This piece carries a drone's motor pod outboard of the arm's folding joint. Measure from its inner end.
- The joint's bore, 40.2 mm, holds the first 79 mm. Two M3 screws enter 6 mm from the end, 55° above and below the horizontal, both on the right as one looks outward to the pod.
- The pod's bore, 40.2 mm, holds the last 76 mm and has its floor at 447 mm. One M3 locating screw enters from above at 429 mm.
- When folded, a 20 mm wide spring clip for a 40 mm round grips it at 357 mm.
- A coil of leads, 28 mm across, lies inside.
- Rotor thrust: up to 156 N upward, at 501 mm.
- Outdoor use; 600 a year.

Both bores and the clip call for a 40 mm round, and the leads need a hollow one, so this is drawn tube. It is sawn to 447 mm, drilled in a jig and anodised.

The highest bending moment outside the sockets is at the joint's mouth, 79 mm along: 156 x 0.422 = 66 N m. A 1 mm wall has a section modulus of 1,166 mm³, so the stress is 56 MPa. 6061-T6 yields at about 275 MPa, which also leaves room for years of changing thrust. The wall leaves a 38 mm bore, 10 mm more than the coil needs, and the tube weighs about 148 g.

The three 3.1 mm holes let the screws' ends through. All of them lie inside the sockets, so none weakens the free span. They also fix the pod's angle to the joint, which keeps the rotor upright.

The model, in FreeCAD:

```python
"""Outer tube. x runs outward from the drone's centre, so the tube's inner end lies at x = 399; z points up."""

import math
import FreeCAD as App
import Part
from FreeCAD import Vector

ROTOR_R = 900
TUBE_D = 40
OUTER_WALL = 1
OUTER_TUBE = (399, 846)
KNUCKLE_SCREW_X = 405
KNUCKLE_SCREW_ANGLES = (215, 325)
LOCATOR_X = -72


def polar(r, angle):
    return r * math.cos(math.radians(angle)), r * math.sin(math.radians(angle))


def radial(x, angle, r, d, depth):
    """A hole toward the arm's axis; angle 0 is from above."""
    z, y = polar(1, angle)
    # the cutter starts 1 mm outside the tube
    start = Vector(x, y * (r + 1), z * (r + 1))
    return Part.makeCylinder(d / 2, depth + 1, start, Vector(0, -y, -z))


OUTER_TUBE_HOLES = [radial(ROTOR_R + LOCATOR_X, 0, TUBE_D / 2, 3.1, 3), *[radial(KNUCKLE_SCREW_X, angle, TUBE_D / 2, 3.1, 3) for angle in KNUCKLE_SCREW_ANGLES]]
d = TUBE_D
wall = OUTER_WALL
span = OUTER_TUBE
holes = OUTER_TUBE_HOLES

start = Vector(span[0], 0, 0)
axis = Vector(1, 0, 0)
length = span[1] - span[0]
outer = Part.makeCylinder(d / 2, length, start, axis)
inner = Part.makeCylinder(d / 2 - wall, length, start, axis)
tube = outer.cut(inner)
tube.rotate(start, axis, 90)  # turns the seam away from the holes

result = tube.cut(holes)
Part.show(result)
```
